Datum: on the bed and centreline, 120 mm behind the mandrel's nose centre, slide home; y rearward.
- Grips a fed 6.5 mm wire against the mandrel with 300 to 400 N before it is cut, then wraps it and presses the bow to shape.
- Wire centre: y = -84.25, 3.75 above the bed.
- Mandrel: nose R34; crown R55, its top 32 behind the nose centre; flanks R800, hollow; 20 high.
- Rails: walls 204 apart, y -61 to 139; lips 12 wide, 20.05 above the bed.
- Coupler: pushes on the tail at y = 129 with up to 18.7 kN; two M8 shoulder screws at y = 91 and 116.
- Grease comes up at (-94, 115) and (94, 99).
- In the way ahead: fixed rails beyond x = ±100 from y = -160.7, their corners chamfered by 2, folding slides from y = -200.7.
- Stroke up to 126.9. Twelve a year.

The notch follows the mandrel at 6.9 mm, 0.4 more than the wire. Only the crown seats, after 120.4 mm, and the flanks cannot wedge.

The horns end at y = -71. They touch the wire after 10 mm, and at 11 mm they bow it by 0.5 over a 106 mm span, which grips with up to 370 N. At full wrap their tips stop 9 mm short of the folding slides. Their outer sides are cut back at 45° to pass the fixed rails.

It is 42CrMo4, milled and induction-hardened short of the tail, so the two M8 holes can be tapped in tough steel. The faces are ground, leaving 0.06 mm of play in width and 0.05 under the lips. The notch is wire-cut last, centred between the ground sides.

Grooves 1 mm deep lead grease across the sole, and flutes in the sides carry it to the rail walls and lips.

CAD program (CadQuery, mm):

```python
"""U slide."""

import math
import cadquery as cq

WIRE_ROOM = 6.9  # between the mandrel and the U slide's notch, so that only the crown seats and the flanks cannot wedge
ROOT_R = 0.5  # in the grooves
MANDREL_R = 34
CROWN_DROP = 2  # the wire arches over the lowered crown; the notch presses it back, and it then springs the legs inward
CROWN_R, CROWN_BLEND_R = 55, 10
FLANK_R = 800  # the flanks are 0.9 hollow and bend the legs back to their slant
SLIDE_T = 20
SLIDE_PLAY = 0.06  # in width
U_W = 204
U_BACK = 129  # from the centre of the notch
U_TIP = 71
HORN_X = 63  # where the 45 degree relief meets the tip
HORN_R = 10
GROOVE_W = 4
GROOVE_DEPTH = 1
FLUTE_R = 10
U_FEED_X = 94
U_RUNGS = (-22, 25, 70, 115)
U_RUNG_END = 56
TONGUE_HOLES = (13, 38)  # from the slide's tail
COUPLER_SCREW = 8
CROWN_Y = MANDREL_R - CROWN_DROP  # from the centre of the nose
CROWN_CENTRE = CROWN_R - CROWN_Y
U_GROOVES = [((side * x0, y0), (side * x1, y1)) for side in (-1, 1)
             for x0, y0, x1, y1 in ((U_FEED_X, U_RUNGS[0], U_FEED_X, U_RUNGS[-1]), *((U_RUNG_END, y, U_W / 2 + GROOVE_W, y) for y in U_RUNGS))]
U_FLUTES = [(side * (U_W / 2 - GROOVE_DEPTH + FLUTE_R), y) for side in (-1, 1) for y in U_RUNGS]


def groove(ends, width=GROOVE_W, depth=GROOVE_DEPTH):
    """In a sole on z = 0, with rounded roots."""
    (x0, y0), (x1, y1) = ends
    length = math.hypot(x1 - x0, y1 - y0)
    angle = math.degrees(math.atan2(y1 - y0, x1 - x0))
    return (
        cq.Workplane("XY")
        .center((x0 + x1) / 2, (y0 + y1) / 2)
        .slot2D(length + width, width, angle)
        .extrude(depth)
        .faces(">Z").edges()
        .fillet(ROOT_R)
    )


def on_arc(radius, angle, centre=(0, 0)):
    """The angle is in radians, from +y towards +x."""
    return centre[0] + radius * math.sin(angle), centre[1] + radius * math.cos(angle)


def d_shape(room, length):
    """The mandrel's crown, round nose and flanks, with the given room round them."""
    nose, crown, blend = MANDREL_R + room, CROWN_R + room, CROWN_BLEND_R + room

    # the blend touches the nose and the crown from inside
    to_nose, to_crown = nose - blend, crown - blend
    nose_angle = math.acos((to_crown**2 - to_nose**2 - CROWN_CENTRE**2) / (2 * CROWN_CENTRE * to_nose))
    blend_centre = on_arc(to_nose, nose_angle)
    crown_angle = math.atan2(blend_centre[0], blend_centre[1] + CROWN_CENTRE)

    def flank(y):
        return MANDREL_R + FLANK_R - math.sqrt((FLANK_R - room) ** 2 - y**2), y

    def left(point):
        return -point[0], point[1]

    foot, waist = flank(-length), flank(-length / 2)
    nose_mid = on_arc(nose, (nose_angle + math.pi / 2) / 2)
    nose_end = on_arc(nose, nose_angle)
    blend_mid = on_arc(blend, (nose_angle + crown_angle) / 2, blend_centre)
    crown_end = on_arc(crown, crown_angle, (0, -CROWN_CENTRE))
    return (
        cq.Workplane("XY")
        .moveTo(*left(foot))
        .threePointArc(left(waist), (-nose, 0))
        .threePointArc(left(nose_mid), left(nose_end))
        .threePointArc(left(blend_mid), left(crown_end))
        .threePointArc((0, crown - CROWN_CENTRE), crown_end)
        .threePointArc(blend_mid, nose_end)
        .threePointArc(nose_mid, (nose, 0))
        .threePointArc(waist, foot)
        .close()
        .val()
    )


def u_outline(width, room=WIRE_ROOM):
    half = width / 2
    shoulder = half - HORN_X - U_TIP
    return (
        cq.Sketch()
        .polygon([(-HORN_X, -U_TIP), (HORN_X, -U_TIP), (half, shoulder), (half, U_BACK),
                  (-half, U_BACK), (-half, shoulder), (-HORN_X, -U_TIP)])
        .face(d_shape(room, U_TIP), mode="s")
        .vertices("<Y")
        .fillet(HORN_R)
        .reset()
    )


slide = cq.Workplane("XY").placeSketch(u_outline(U_W - SLIDE_PLAY)).extrude(SLIDE_T)
slide = slide.cut(
    cq.Workplane("XY")
    .pushPoints([(0, U_BACK - at) for at in TONGUE_HOLES])
    .circle(COUPLER_SCREW / 2)
    .extrude(SLIDE_T)
)
for ends in U_GROOVES:
    slide = slide.cut(groove(ends))
slide = slide.cut(cq.Workplane("XY").pushPoints(U_FLUTES).circle(FLUTE_R).extrude(SLIDE_T))

result = slide
```
